The robot's upper deck carries a light tower and stands on four walls. This is the wall for the left and right sides. On the left it is also the service door: it must draw straight off sideways while the other three hold the tower.

Heights are from the lower deck's top; lengths run from the wall's middle.
- Upper deck's underside: 272.
- Lower deck: M6 nuts at −154, 0 and 154. Upper deck: M6 screws from above at ±45 and ±140, 35 further inboard.
- Two lamp ballasts outside, 1.5 kg each, 110 wide: M4 at 90 × 204, centred at ±92, height 137.
- A power module inside is held by two M6 screws at ±16, height 48. Its screwed face stands 18 inboard of the lower deck's nuts.
- A hand must reach fuses between the ballasts.
- Load: 350 N up or down.
- Length available: 336 on the lower deck, and 330 under the upper deck, between the inward heads of the end walls.

600 a year.

To draw off sideways, nothing on the wall may hook behind a deck. A Z does this: the foot turns outward, where its screws are open to the driver, and the head turns inward under the upper deck, with nuts pressed in for screws from above.

I fold it from 3 mm 5052, 326 long. The foot bends at its three holes with 350 × 16.5 N mm over (326 − 20) × 3² / 6 = 459 mm³, or 13 MPa. The head has the longer lever and the larger holes: 350 × 18.5 N mm over (326 − 35) × 3² / 6 = 437 mm³, or 15 MPa. 5052-H32 yields at about 190 MPa, so the tower can spare one wall during service.

The ballasts leave 74 mm between them. A window 64 × 150 fits there, level with their middle, for a hand at the fuses. Two 6.6 holes below it take the module's screws.

Every hole is symmetric about the middle, so the same part turned round serves the other side.

The part in CadQuery (millimetres):

```python
"""Side frame. A hand reaches fuses and plugs through its window. The left one is the door: it draws off sideways with its ballasts, while the tower stands on the other three walls.
The power module is then unplugged, on its right through the other frame's window, and drawn out in one piece, and each battery lifts out of the tub and follows it.
Heights count from the ground here: the lower deck's top is at z = 218. The wall's length runs along y, and its outer face is at x = 180."""

import cadquery as cq

SHEET, BEND_R, FLANGE = 3, 3, 26  # this wall is bent 1 wider than BEND_R, to 4 inside
TUB_X = 180
TUB_TOP = 215
FOOT_BOLTS = (-154, 0, 154)
SIDE_BOLTS = (-140, -45, 45, 140)
BOLT_OUT = 15
BOLT_IN = 20
FRAME_TOP = 490
FRAME_L = 336
FUSE_WAY, FUSE_WAY_Z = (64, 150), 355
LATCH_Z = 266
LATCH_PITCH = 32
THREADS = {3: (0.5, 3.4, 2), 4: (0.7, 4.5, 2.5), 5: (0.8, 5.5, 3), 6: (1, 6.6, 4), 8: (1.25, 9, 5), 10: (1.5, 11, 5)}
CLEAR = {d: sizes[1] for d, sizes in THREADS.items()}
CLINCH = {3: (4.2, 6.3, 1.5), 4: (5.4, 7.9, 2), 5: (6.4, 8.7, 2), 6: (8.7, 11, 4)}
DECK_TOP = TUB_TOP + SHEET

LATCHES = [(y, LATCH_Z) for y in (-LATCH_PITCH / 2, LATCH_PITCH / 2)]
SIDE_FEET = [(TUB_X + BOLT_OUT, y) for y in FOOT_BOLTS]
SIDE_HEADS = [(TUB_X - BOLT_IN, y) for y in SIDE_BOLTS]
# Where M4 clinch nuts sit, for the two ballasts
BALLAST_NUTS = [(y + dy, 355 + dz) for y in (-92, 92) for dy in (-45, 45) for dz in (-102, 102)]

DECK = cq.Workplane("XY", origin=(0, 0, DECK_TOP))
HEAD = cq.Workplane("XY", origin=(0, 0, FRAME_TOP))
WALL = cq.Workplane("YZ", origin=(TUB_X, 0, 0))


def bars(plane, places, d, depth=12):
    """Round cutters that reach this deep to both sides of each place."""
    return plane.pushPoints(places).circle(d / 2).extrude(depth, both=True)


# A Z section between the decks: its foot is turned out and its head in.
inside = TUB_X - SHEET
head_end = TUB_X - BOLT_IN - 11
frame = (
    cq.Workplane("XZ")
    .polyline([
        (TUB_X + FLANGE, DECK_TOP),
        (inside, DECK_TOP),
        (inside, FRAME_TOP - SHEET),
        (head_end, FRAME_TOP - SHEET),
        (head_end, FRAME_TOP),
        (TUB_X, FRAME_TOP),
        (TUB_X, DECK_TOP + SHEET),
        (TUB_X + FLANGE, DECK_TOP + SHEET),
    ])
    .close()
    .extrude((FRAME_L - 10) / 2, both=True)
)
for x, z, radius in (
    (inside, DECK_TOP, BEND_R + 1 + SHEET),
    (TUB_X, DECK_TOP + SHEET, BEND_R + 1),
    (inside, FRAME_TOP - SHEET, BEND_R + 1),
    (TUB_X, FRAME_TOP, BEND_R + 1 + SHEET),
):
    frame = frame.edges(cq.selectors.NearestToPointSelector((x, 0, z))).fillet(radius)

window = WALL.center(0, FUSE_WAY_Z).rect(*FUSE_WAY).extrude(FLANGE, both=True).edges("|X").fillet(10)

result = (
    frame
    .cut(bars(DECK, SIDE_FEET, CLEAR[6]))
    .cut(bars(HEAD, SIDE_HEADS, CLINCH[6][0]))
    .cut(window)
    .cut(bars(WALL, LATCHES, CLEAR[6]))
    .cut(bars(WALL, BALLAST_NUTS, CLINCH[4][0]))
)
```
